A robot joint's output flange turns inside the mouth of an aluminium casting. An O-ring on the flange has to run on something smoother than the casting; please design that running surface. Two per arm, 3,000 a year.

Datum: the joint's axis, with z = 0 at the mouth and z counted inward.
- Casting: a seat of Ø143.4 from z = 0 to 4, ending on a shoulder of Ø142.
- Flange: rim Ø140, with an O-ring groove centred at z = 2, 1.15 mm deep, for a 1.5 mm cord.
- Outside: a clamp ring covers the mouth, 0.5 mm away, once the next link is on. Until then the part must not drop out.

The flange turns at up to 20 rpm, both ways, greased. Dust and splashes come from outside. The main bearing carries all the load.

The part only has to be smooth, slippery and round, so I turn it from acetal tube and part it off. It needs no mould.

The outside is Ø143.48, a press of 0.04 mm a side in the casting. That is enough to hold it during assembly. Afterwards the shoulder and the clamp ring keep it captive, so it needs no glue or screws.

The bore is Ø140.3. It clears the flange's rim by 0.15 mm a side before pressing and about 0.1 mm after. The O-ring then has about 1.26 mm of room for its 1.5 mm cord, a squeeze of roughly 0.24 mm, which seals without much drag. The wall comes out at 1.6 mm. A 0.5 mm chamfer at the mouth leads the O-ring in, and a smaller one on the outside helps the ring into its seat.

The part in build123d (millimetres):

```python
"""Large wear ring."""

import math
from functools import cache
from build123d import *

PRESS = 0.02  # a side
LEAD_IN = 0.5
CLAMP_WIDTH = 11
SPIGOT = 2.5
WEAR_RING, WEAR_PLAY = 4, 0.15
BEARING_WIDTH, SEAL_WIDTH, PRELOAD_GAP, STEADY_WIDTH, TUBE_HUB = 7, 4, 1.5, 4, 3
RETAINER_ROOM = 2
GEAR_PILOT = 4
OUTER_SCREWS = 12
INNER_SCREWS = 16
CORD = 1.5
CORD_GROOVE = 2
STAR_HIGH = 5.2
STAR_THICK = 2
SHIM = 1
DISC_CONE = 0.25
SOLENOID_SPAN = 21
BOARD_POST = 18
PLATE_POST = 8
BOARD_THICK = 1.6
POLE, TRACK_GAP, READER, READ_GAP = 1.28, 3.6, 0.9, 0.4  # the iC-MU's pole width, and the distance of its two rows of sensors
CODE_RING = 4
CODE_CAP = 1.5
EARTH_INSET = 7.5


def polar(r, degrees, z=0):
    return (r * math.cos(math.radians(degrees)), r * math.sin(math.radians(degrees)), z)


class Size:
    """One size of joint module. Its axis is z, with the lid above and the output below; the neck points to +x at z = 0.
    plugs: x, y and turn of the board's sockets for power (shaft side, neck side), bus (the same), motor and brake.
    discs: outside and inside diameter, thickness, newtons and number of the brake's nested disc springs.
    earth_arms: the wire plate's arms that carry the earth screws of the shaft's and the neck's side.
    pole_pairs: of the master tracks of the motor's and the output's encoder ring."""

    def __init__(self, **sizes):
        vars(self).update(sizes)
        self.clamped = self.band > CLAMP_WIDTH
        self.face = self.mouth - self.band / 2
        self.nose = self.face - SPIGOT if self.clamped else self.mouth - self.band + 0.5
        self.gear_face = self.mouth + self.disc
        self.spline_top = self.gear_face + self.spline_width
        self.brim_top = self.ledge - self.plate
        self.cord_r = (self.plate_cord + CORD) / 2
        self.brim_r = self.cord_r - CORD_GROOVE
        self.race_top = self.brim_top - self.brim
        self.race_low = self.race_top - self.race_width
        self.stack_low = self.ledge + 1.5 + self.coil
        self.stack_top = self.stack_low + self.stack
        self.lead_height = self.stack_top + 2
        self.front_bearing = self.gear_face + GEAR_PILOT - BEARING_WIDTH
        self.front_seal = self.front_bearing - PRELOAD_GAP - SEAL_WIDTH
        self.hub = self.nose - TUBE_HUB
        self.rear_seal = self.ledge + 2.5
        self.cam_low = self.gear_face + GEAR_PILOT + 1
        self.cam_top = self.spline_top + 3
        self.seat_r, self.collar_r = self.shaft_r + 1.5, self.shaft_r + 2.5
        self.cam_seat = self.cam_low + 1.2
        self.cam_key = (self.cam_seat + self.cam_top) / 2
        self.ceiling = self.deck - BEARING_WIDTH
        self.roof = self.ceiling + self.wall
        self.rear_bearing = self.ceiling + RETAINER_ROOM
        self.spacer = self.rear_bearing + BEARING_WIDTH
        self.star = self.deck + STAR_HIGH
        self.top_plate = self.star + STAR_THICK
        across, _, thick, _, count = self.discs
        self.shim_r = math.ceil(across + 0.5) / 2
        self.disc_heights = [self.top_plate + SHIM + k * thick for k in range(count)]
        self.clip_seat = self.disc_heights[-1] + thick + DISC_CONE
        self.board = self.deck + BOARD_POST
        tracks = [pairs * POLE / math.pi for pairs in self.pole_pairs]
        motor_reader, output_reader = (round(4 * (track - TRACK_GAP / 2)) / 4 for track in tracks)
        self.readers = ((0, motor_reader), (-output_reader, 0))
        self.code_r = [math.ceil(track + TRACK_GAP / 2) for track in tracks]
        self.cap = CODE_CAP * (tracks[0] - 1.5 * TRACK_GAP < self.shaft_r)  # the inner track then lies over the shaft's end
        self.motor_ring = self.board - READER - READ_GAP - CODE_RING - self.cap
        self.shaft_top = self.motor_ring + CODE_RING - 0.5
        self.steady = self.shaft_top - STEADY_WIDTH
        self.output_ring = self.board + BOARD_THICK + READER + READ_GAP
        self.wire_plate = self.board + BOARD_THICK + PLATE_POST
        self.board_r = self.post_r + 3.8
        self.way_x = self.brake_r - 2  # the board is cut away beyond this for the wires
        self.post_spots = [polar(self.post_r, a) for a in self.posts]
        # A lug's wire leaves along x: toward the shaft, or across its arm toward the neck
        self.earths = [Rot(0, 0, arm) * Pos(self.post_r - EARTH_INSET, 0) * Rot(0, 0, turn) for arm, turn in zip(self.earth_arms, (180, -90))]
        self.outer_angles = [self.posts[0] + k * 360 / OUTER_SCREWS for k in range(OUTER_SCREWS)]
        self.outer_spots = [polar(self.outer_r, a) for a in self.outer_angles]
        steps = INNER_SCREWS + 2 * self.clamped  # two places are left for the dowels
        angles = [(k + (not self.clamped) / 2) * 360 / steps for k in range(steps)]
        self.inner_spots = [polar(self.inner_r, a) for a in angles if a % 180]
        self.dowel_spots = [(self.inner_r, 0, 0), (-self.inner_r, 0, 0)]
        self.brake = Rot(0, 0, self.brake_angle) * Pos(self.brake_r, 0, self.deck)
        self.solenoid_posts = [self.brake * Pos(0, side * SOLENOID_SPAN / 2) for side in (1, -1)]


LARGE = Size(
    name="Large", r=75, mouth=-82, neck=82, band=12, rim=60, slant=16, rim_shift=0, top=90, lean=5, crown=11,
    post_r=66, posts=(30, 90, 150, 210, 270, 330), lid_posts=(25, 20, 15, 15, 20, 25),
    wall=4, pilot=44, disc=7, ledge=-26, deck=31, brake_r=61, brake_angle=120, star_hub=22.5,
    pitch_r=40, spline_r=56, spline_width=20, gear_r=71, race_width=19, brim=3, plate=5,
    screw=5, screw_length=35, inner_r=50, inner_seat=-82.5, outer_r=65.5, plate_cord=120, discs=(46, 35.5, 0.7, 350, 3),
    stator_r=52, gap_r=31, stack=34, coil=6, shaft_r=17.5, bearing_r=23.5, clip=1.5, groove=1,
    track_r=16, front_seal_r=21, rear_seal_r=23.5, steady_r=13.5, tube_r=10, waist_r=10.3, bore_r=8.5, pole_pairs=(64, 64), bundle=4.2, grommet=14, arch=33,
    plugs=((-35, -6, 90), (42, 0, 90), (-35, 7, 90), (46, 13, 90), (12, -38, -70), (-22, 38, 30)), earth_arms=(150, 30))


def section(corners):
    """A section in the XZ plane. A corner is (r, z); a third number is its chamfer or, if negative, its radius."""
    with BuildSketch(Plane.XZ) as half:
        with BuildLine():
            Polyline(*[c[:2] for c in corners], close=True)
        make_face()
        for r, z, size in (c for c in corners if len(c) == 3):
            corner = half.vertices().sort_by_distance((r, z, 0))[0]
            chamfer(corner, size) if size > 0 else fillet(corner, -size)
    return half.sketch


def turned(corners):
    with BuildPart() as piece:
        revolve(section(corners), Axis.Z)
    return piece.part


def wear_ring_profile(s):
    bore, r = s.gear_r - 1 + WEAR_PLAY, s.gear_r + 0.7 + 2 * PRESS
    return [(bore, 0, LEAD_IN), (r, 0), (r, WEAR_RING, 0.4), (bore, WEAR_RING)]


@cache
def make_wear_ring(s):
    """The output flange's greased O-ring runs in it and seals the turning seam. A light press keeps it in for assembly; after that it is captive between its shoulder and the next link."""
    return turned(wear_ring_profile(s))


result = make_wear_ring(LARGE)
```
